This is the handle of folding scissors: two per pair, the same part with one turned over, 200,000 a year.

Take the hinge as origin, the handle running towards -y, and the scissors' centre line at x = -5.2. The blade's tang is 1.5 mm thick, centred on z = 0, with a round eye of 3.2 mm radius and a 1.95 mm rivet. The tang's shoulder at y = 1.5, from x = -5.0 to -3.7, is there to stop the handle when unfolded. A finger up to 18 mm thick pulls towards the centre line with 50 N, 37.7 mm behind the hinge.

To fold, the handle swings about 173 degrees forward. The shut blades are 3 mm thick, and their points lie 51 mm ahead of the hinge on the centre line. Both handles together must cover the points and fit in 65 x 30 x 7 mm. The hinge should hold any angle against 20 N mm. Hands are sweaty; no flaking finishes.

I press the handle from 0.8 mm strip of 430 stainless, which forms well and needs no coating. A narrow channel suits every neighbour: two ears straddle the tang, the end of the back lands on the shoulder, and the back curves on round the ring to shield the points.

The slot is pressed 1.7 mm wide to slide on; the rivet then bends the ears in until their rims grip the eye.

One wall runs on into a ring with a 20 x 24.6 mm opening. The channel widens so that the ring clears the blades, and the other wall steps in to leave a nest for the second handle's ring. The pair folds to 5.9 mm.

The neck is 4.7 mm deep. At 50 N it carries 1,600 N mm on about 6.3 mm³: 254 MPa, just under the strip's 260 MPa yield, so it needs a test. The holes are pierced after forming, to stay in line.

The part in FreeCAD (millimetres):

```python
"""Handle. With its ears closed on the tang, or open as pressed."""

from math import asin, atan2, cos, degrees, hypot, radians, sin, tan
import FreeCAD as App
import Part
from FreeCAD import Vector

BLADE_T = 1.5  # strip
HOLE_D = 2.0  # all rivet holes
HINGE_X = 5.2
STOP_Y = 1.5  # from the hinge to where the handle's back lands on the tang's shoulder
SHEET_T = 0.8  # strip
BACK_X, LENGTH = 4.9, 52.7
BACK_R = 1.6  # outer corners of the channel
BOW_R = 14.5  # the back curves round the ring
EAR_R = 3.4
NIB_X, NIB_Y, NIB_R, NIB_H, NIB_EDGE_R = 4.4, -49, 3, 2.8, 1  # a nib for the thumbnail, embossed in the bow
RING_X, RING_Y = 8.5, -36.8
RING_A, RING_B, RING_W = 10, 12.3, 3  # half axes of the opening, and width of the band
CROTCH_R = 0.8  # where the ring leaves the shank
RIM_SETBACK, RIM_SHIFT = 0.8, 0.5  # the lower wall's rim stands back from the opening, most at its far end
RING_PLAY = 0.5  # between one ring and the other handle's rim when folded
EAR_PLAY = 0.1  # as pressed, each ear clears the tang by this
EAR_Z = BLADE_T / 2 + EAR_PLAY + SHEET_T  # outer face of ears and rim
RING_Z = EAR_Z + RING_PLAY + SHEET_T  # outer face of the ring
NECK, BEND_ANGLE = (-0.2, -5.7), 21  # the rivet bends each ear in, on a line from the neck to the stop
EAR_BEND = App.Placement(Vector(*NECK, 0), App.Rotation(Vector(0, 0, 1), BEND_ANGLE))
EAR_ARM = EAR_BEND.inverse().multVec(Vector(0, 0, 0)).x  # from that line to the rivet
EAR_PINCH = 0.03  # each ear's rim then springs on the tang with 65 N, and is drawn into it
EAR_SLOPE = (EAR_PLAY + EAR_PINCH) / (EAR_ARM + EAR_R)
STROKE = 60  # from x to the stroke of the forming punch
FLARE_FROM, FLARE_TO, FLARE_R = 4.5, 8.8, 6  # the channel widens behind the ears; measured across the stroke
NEST_X, NEST_Y, NEST_R = -0.9, -25.1, 13  # a step in the lower wall, in which the other ring nests
NEST_ANGLE, CREST_R, FOOT_R = 45, 1.6, 0.5
NEST = [  # the step runs out into the back along the stroke, so that the punch can leave
    (60, 10, 0), (NEST_X, NEST_Y, NEST_R), (NEST_X - 40 / tan(radians(STROKE)), NEST_Y - 40, 0), (60, NEST_Y - 40, 0),
]
SWING = degrees(atan2(RING_X, -RING_Y) - asin(HINGE_X / hypot(RING_X, RING_Y)))
RING_AT = App.Placement(Vector(RING_X, RING_Y, 0), App.Rotation(Vector(0, 0, 1), SWING))
END_Y = -LENGTH - 1
END_X = RING_X + (RING_Y - END_Y) * tan(radians(SWING))  # folded, the two backs butt on the ring's long axis
WALL_EDGE = [
    (-BACK_X - 1, STOP_Y, 0), (-3.3, STOP_Y, 0.8),  # stop
    (-1.9, EAR_R, 3), (EAR_R, EAR_R, EAR_R), (EAR_R, -2.9, 5),  # ear
    (*NECK, 0.8), (1.1, -25.5, 0), (1.9, -28.5, 0),  # shank
]
RIM_END = [(RING_X, RING_Y, 0), (END_X, END_Y, 0)]
CHANNEL_OUTLINE = WALL_EDGE + RIM_END + [(-BACK_X - 1, END_Y, 0)]


def outline(corners, z=0, grow=0):
    """A closed wire through corners (x, y, radius); a convex one can grow by an even margin."""
    points = [Vector(x, y, z) for x, y, _ in corners]
    edges = []
    for i, (_, _, radius) in enumerate(corners):
        back = (points[i - 1] - points[i]).normalize()
        ahead = (points[(i + 1) % len(points)] - points[i]).normalize()
        inward = (back + ahead).normalize()
        half = back.getAngle(ahead) / 2
        tip = points[i] - inward * (grow / sin(half))
        if radius:
            radius += grow
        start = tip + back * (radius / tan(half))
        if i:
            edges.append(Part.LineSegment(end, start).toShape())
        else:
            first = start
        end = tip + ahead * (radius / tan(half))
        if radius:
            middle = tip + inward * (radius / sin(half) - radius)
            edges.append(Part.Arc(start, middle, end).toShape())
    edges.append(Part.LineSegment(end, first).toShape())
    return Part.Wire(edges)


def prism(wire, height):
    """A solid standing on a wire."""
    return Part.Face(wire).extrude(Vector(0, 0, height))


def oval(a, b, z, height, shift=0):
    """An elliptic solid with half axes a and b, in line with the ring."""
    ellipse = Part.Ellipse(Vector(0, shift - b, z), Vector(a, shift, z), Vector(0, shift, z))
    solid = prism(Part.Wire([ellipse.toShape()]), height)
    solid.Placement = RING_AT
    return solid


def normal(face):
    """The outward normal amid a face."""
    u0, u1, v0, v1 = face.ParameterRange
    return face.normalAt((u0 + u1) / 2, (v0 + v1) / 2)


def channel_form(inset, closed=False):
    """The handle's outside (inset 0) or inside (inset one sheet), running on past the trimmed edges."""
    ear, ring, back, end = EAR_Z - inset, RING_Z - inset, inset - BACK_X, inset - LENGTH
    flare = [(-40, ear, 0), (FLARE_FROM, ear, FLARE_R), (FLARE_TO, ring, FLARE_R), (80, ring, 0)]

    # Back and bow
    bow = prism(
        outline([(back, 25, 0), (back, end, BOW_R - inset), (40, end, 0), (40, 25, 0)], -RING_Z - 1),
        2 * (RING_Z + 1),
    )

    # Both walls flare from the ears to the ring
    walls = prism(outline([(x, -z, r) for x, z, r in flare] + flare[::-1], -80), 160)
    walls.Placement = App.Placement(Vector(0, 0, 0), App.Rotation(STROKE - 90, 0, 90))
    form = Part.makeBox(60, 90, 4 * RING_Z, Vector(-15, -60, -2 * RING_Z)).common(walls)

    # Nest, rounded while the walls still run on past the back
    margin = inset * tan(radians(NEST_ANGLE / 2))
    foot = outline(NEST, -ear, margin)
    far = outline(NEST, -ear - RING_Z, margin + RING_Z / tan(radians(NEST_ANGLE)))
    form = form.cut(Part.makeLoft([foot, far], True, True))

    def ramp_edges(z):
        ramps = [f for f in form.Faces if abs(normal(f).z + cos(radians(NEST_ANGLE))) < 0.01]
        return [e for f in ramps for e in f.Edges if abs(e.CenterOfMass.z - z) < 0.001]

    form = form.makeFillet(CREST_R - inset, ramp_edges(-ring))
    form = form.makeFillet(FOOT_R + inset, ramp_edges(-ear))

    # Corners of the channel
    form = form.common(bow)
    outer = [f for f in form.Faces if normal(f).x + normal(f).y < -0.9]
    corners = [
        e for f in outer for e in f.Edges
        if abs(e.tangentAt((e.FirstParameter + e.LastParameter) / 2).z) < 0.99
    ]
    form = form.makeFillet(BACK_R - inset, corners)

    # Nib
    nib = Part.makeCylinder(NIB_R - inset, NIB_H - 2 * inset, Vector(NIB_X, NIB_Y, RING_Z - NIB_H + inset))
    nib = nib.makeFillet(NIB_EDGE_R - inset, [e for e in nib.Edges if isinstance(e.Curve, Part.Circle)])
    form = form.fuse(nib)

    # Ears, as the rivet bends them in
    if closed:
        profile = [(0, ear), (8, ear - 8 * EAR_SLOPE), (8, RING_Z + 1), (0, RING_Z + 1), (0, ear)]
        along = EAR_BEND.Rotation.multVec(Vector(0, 12, 0))
        for side in (1, -1):
            points = [EAR_BEND.multVec(Vector(x, -1, side * z)) for x, z in profile]
            form = form.cut(Part.Face(Part.makePolygon(points)).extrude(along))
    return form


closed = True

# Ears, shank and rim
handle = prism(outline(CHANNEL_OUTLINE, -RING_Z - 1), 2 * (RING_Z + 1))
handle = handle.cut(oval(RING_A + RIM_SETBACK, RING_B + RIM_SETBACK, -2 * RING_Z, 4 * RING_Z, -RIM_SHIFT))

# The upper wall runs on into the ring
band = oval(RING_A + RING_W, RING_B + RING_W, RING_Z - SHEET_T, SHEET_T + 1)
ring_wall = prism(outline(CHANNEL_OUTLINE, RING_Z - SHEET_T), SHEET_T + 1).fuse(band).removeSplitter()
near_crotch = Vector(0, RING_Y + RING_B + RING_W, RING_Z)
crotch = min(ring_wall.Edges, key=lambda e: e.CenterOfMass.distanceToPoint(near_crotch))
ring_wall = ring_wall.makeFillet(CROTCH_R, [crotch])
ring_wall = ring_wall.cut(oval(RING_A, RING_B, 0, 2 * RING_Z))

handle = handle.fuse(ring_wall)
handle = handle.common(channel_form(0, closed))
handle = handle.cut(channel_form(SHEET_T, closed))
handle = handle.cut(Part.makeCylinder(HOLE_D / 2, 4 * RING_Z, Vector(0, 0, -2 * RING_Z)))

result = handle.removeSplitter()
Part.show(result)
```
